Pairs of these prongs slide under stacks of egg trays and lift them. Each pair hangs from an upright carrier plate. Datum: the plate's rear face and its lower edge; mm.

- The plate is 3 thick and in front of the datum face. The prong may hold on to its rear, up to 120 above the edge.
- The stack begins 15 ahead of the datum face and ends 313 ahead. Its lowest tray rests on the prong 40.7 below the plate's edge.
- The prong runs in a channel between two rows of tray pockets. The rows are 48 apart, and the pockets taper from 34 across to 22 over their depth of 24. The belt lies right under them.
- Load: half a stack, 6 kg, centred 164 ahead.
- Rinsed daily, touches food packaging. 800 a year.

The channel sets the thickness. A 12.7 mm round rod just under the tray has about 2 mm to the pockets on each side and 11 mm to the belt, enough for small errors in the stack's position.

That is also strong enough. Half a stack is 59 N, and it acts 170 mm from the rod's upright part: 59 × 170 / 201 mm³ = 50 MPa. The tip sags about 1.5 mm.

I bend it from 304 bar, which needs no coating where it rubs on trays. One bend of 19 mm radius turns the upright into the prong. The upright lies flat against the back of the plate for 115 mm, which gives a long weld, and the load presses its upper end against the plate.

The prong stops 3 mm short of the stack's far side, so it can't touch what stands behind. Both ends are chamfered 1.5 mm, and the tip finds its channel without scraping a pocket.

The model, in CadQuery:

```python
"""Tine. It points to +Y, and Z is up; the plate's rear face lies at Y = 82.2 and its lower edge at Z = -455."""

import cadquery as cq

THICK = 4.76
MEDIUM = 3.04
BEAM_FRONT = 90
CARRIER_FACE = BEAM_FRONT - THICK
TINE_D, TINE_TOP, TINE_Z, TINE_TIP, TINE_BEND = 12.7, -340, -502, 392, 19
TINE_Y = CARRIER_FACE - MEDIUM - TINE_D / 2

path = (
    cq.Workplane("YZ")
    .moveTo(TINE_Y, TINE_TOP)
    .lineTo(TINE_Y, TINE_Z + TINE_BEND)
    .tangentArcPoint((TINE_Y + TINE_BEND, TINE_Z), relative=False)
    .lineTo(TINE_TIP, TINE_Z)
)

tine = (
    cq.Workplane("XY", origin=(0, TINE_Y, TINE_TOP))
    .circle(TINE_D / 2)
    .sweep(path)
    .faces("%PLANE")
    .edges()
    .chamfer(1.5)
)

result = tine
```
